The right outer wing of a drone, seen from the front, slides onto two tubes that project from the centre wing. This part closes its root and hands its loads from skins to tubes.

Datum: root face x 0, x outboard; leading edge y 0, y aft; chord plane z 0.

- Skins' inner faces: z -7.1 to 13.9 at y 21; -9.1 to 17.4 at y 56; -6.1 to 12 at y 120.
- The outer wing's own tubes (diameter; y, z): 20 at 56, 3.8 and 10 at 120, 2.5, both bonded here, with the centre wing's tubes sliding inside them; 12 at 33, 2.6, which slides in this part.
- Electrical plug: 22 x 11 at y 88, z 3.5, facing inboard; body 9 long with a 1.5 rim.
- A catch, held by an M3 screw, lies at z 17.5, above the skin, at x 4.6, y 21. Under it the upper skin has a slot 9 wide, from the root to x 9.1.
- Liquid foam is poured into the wing through the root.
- Load: 115 N up or down on the 20 mm tube at 3 g.

200 a year.

Everything at this root meets in one plate, so I sinter it in PA12: the aerofoil edge, the bores and a raised post then need no tool.

The plate is 9 mm thick, the length of the plug's body, so the plug is supported over its whole length; a 1.5 mm recess takes its rim. On the main tube, 115 N over 20 x 9 mm is 0.6 MPa, low for nylon. Bores are 0.2 mm over the tubes for adhesive or sliding. Between the 20 and 12 mm tubes, 6.8 mm of material remains.

The outline follows the skins' inner faces with 0.16 mm for the bond, and ends 22 mm before the trailing edge, where the wing gets too thin to need a rib.

An 8.4 mm post rises through the upper skin to z 17.5, so the catch lies flat on it. Its 4 mm hole takes a heat-set M3 insert, with space below for the screw tip. An 8 mm hole at y 140 admits the foam.

The part in build123d (millimetres):

```python
"""Right joint rib."""

import functools
import math
from build123d import *

BOND = 0.16  # epoxy line under a shell or skin
SLIP = 0.2  # play of tubes and plug in their seats
LEAD_IN = 0.5
INSERT_LENGTH = 6
FIELD_PLUG = (22, 11, 12, 9, 8)
FIELD_FLANGE = 1.5
ROOT_CHORD, TIP_CHORD, PANEL_X, TIP_X, PANEL_GAP = 220, 101, 436, 1410, 0.4
WING_FOIL = (0.084, -0.046)
SKIN, EDGE = 1.05, 0.4  # skin, and half the trailing edge
FRONT_SLEEVE, REAR_SLEEVE, SPAR = (56, 3.8, 20, 18, 643), (120, 2.5, 10, 8, 543), (33, 2.6, 12, 10, 1083)
JOINT_RIB_T = 9
POUR_HOLES = {"centre": (34, 3, 10), "panel": (140, 2.2, 8)}  # y, z, diameter
CONDUIT_Y = 88
CONDUIT_Z = 3.5
BOOM_KNOBS = [(21, 17.5, 27), (139, 12.5, 19)]  # first row: y and z of the catch's seat; the rest is not used here
CATCH_X = 441
CATCH_POST_D = 8.4
TAPER = (ROOT_CHORD - TIP_CHORD) / (TIP_X - PANEL_X)
PANEL_ROOT = PANEL_X + PANEL_GAP


def rise(y, chord, high):
    """Height of one face: a four-digit nose to 60% of the chord, and straight from there."""
    s = min(max(y / chord, 0), 0.6) / 0.6 * 0.7
    z = abs(high) * chord * 10 * (0.2969 * s ** 0.5 - 0.126 * s - 0.3516 * s ** 2 + 0.2843 * s ** 3 - 0.1015 * s ** 4)
    return z + (EDGE - z) * max(y / chord - 0.6, 0) / 0.4


def face_z(y, chord, high, wall=0):
    """z of the upper or lower face at y, or of the inside of its wall."""
    return math.copysign(1, high) * min(rise(y + wall * math.sin(a), chord, high) - wall * math.cos(a) for a in (k * math.pi / 60 for k in range(-30, 31)))


def face_edges(x, lead, chord, high, wall, end):
    """Curve and straight of one face, from the leading edge to y = end."""
    ys = [wall + (0.6 * chord - wall) * (k / 14) ** 2 for k in range(15)]
    points = [Vector(x, lead + y, face_z(y, chord, high, wall) if k else 0) for k, y in enumerate(ys)]
    last = Vector(x, lead + end, face_z(end, chord, high, wall))
    ways = [Vector(0, 0.03 * abs(points[1].Z), points[1].Z), (last - points[-1]).normalized() * (ys[-1] - ys[-2])]
    return [Edge.make_spline(points, ways, parameters=list(range(15)), scale=False), Edge.make_line(points[-1], last)]


def foil(x, lead, chord, highs, wall=0, tail=0):
    """Edges of a whole section, or of the room inside it, cut off so far before the trailing edge."""
    upper, lower = (face_edges(x, lead, chord, high, wall, chord - tail) for high in highs)
    return [*upper, Edge.make_line(upper[1] @ 1, lower[1] @ 1), *lower[::-1]]


def ruled(sections):
    """A solid with straight lines between matching sections."""
    faces = [Face.make_surface_from_curves(p, q) for a, b in zip(sections, sections[1:]) for p, q in zip(a, b)]
    return Solid(Shell([Face(Wire(sections[0])), Face(Wire(sections[-1])), *faces])).fix()


def wing_station(x):
    return x, 0, ROOT_CHORD - TAPER * max(abs(x) - PANEL_X, 0)


def wing_room(*xs):
    return ruled([foil(*wing_station(x), WING_FOIL, SKIN + BOND, 22) for x in xs])


def socket(d, depth):
    """A blind seat with a lead-in, sunk from z = 0."""
    outline = [(0, 0, 0), (d / 2 + LEAD_IN, 0, 0), (d / 2, 0, -LEAD_IN), (d / 2, 0, -depth), (0, 0, -depth)]
    return Solid.revolve(Face(Wire.make_polygon(outline)), 360, Axis.Z)


def insert_hole(d):
    """For a heat-set insert, with room under it for the screw's tip."""
    return socket(d + 1, INSERT_LENGTH + 3) + Solid.make_cylinder((d + 2) / 2, 4)


def plug_seat(depth):
    """Window for a blind-mate plug or socket, with the recess for its rim; its face lies on z = 0."""
    with BuildPart() as seat:
        for more, deep in ((0, depth), (FIELD_FLANGE, FIELD_FLANGE)):
            with BuildSketch(Plane.XY.offset(4)):
                RectangleRounded(*(size + 2 * more + SLIP for size in FIELD_PLUG[:2]), 1 + more)
            extrude(amount=-4 - deep)
    return seat.part


HIGH = (Align.CENTER, Align.CENTER, Align.MAX)
RIB = Location(Plane.YZ)  # stands a flat rib across the span


def tube_holes(*tubes, play=SLIP):
    """Seen along the span."""
    with BuildSketch() as holes:
        for y, z, d, *_ in tubes:
            with Locations((y, z)):
                Circle((d + play) / 2)
    return holes.sketch


@functools.cache
def make_right_joint_rib():
    """Root of an outer panel: holds its three tubes and its plug, and has the post for the catch. Here x runs from the middle of the aircraft, so the root face lies at x = 436.4."""
    y, top, _ = BOOM_KNOBS[0]
    with BuildPart() as rib:
        add(wing_room(PANEL_ROOT, PANEL_ROOT + JOINT_RIB_T))
        with Locations((CATCH_X, y, top)):
            Cylinder(CATCH_POST_D / 2, top, align=HIGH)
            add(insert_hole(3), mode=Mode.SUBTRACT)
        extrude(Plane.YZ.offset(PANEL_X) * (tube_holes(FRONT_SLEEVE, REAR_SLEEVE, SPAR) + tube_holes(POUR_HOLES["panel"], play=0)), amount=20, mode=Mode.SUBTRACT)
        with Locations(Pos(PANEL_ROOT, CONDUIT_Y, CONDUIT_Z) * Rot(0, 0, 180) * RIB):
            add(plug_seat(JOINT_RIB_T), mode=Mode.SUBTRACT)
    return rib.part


result = make_right_joint_rib()
```
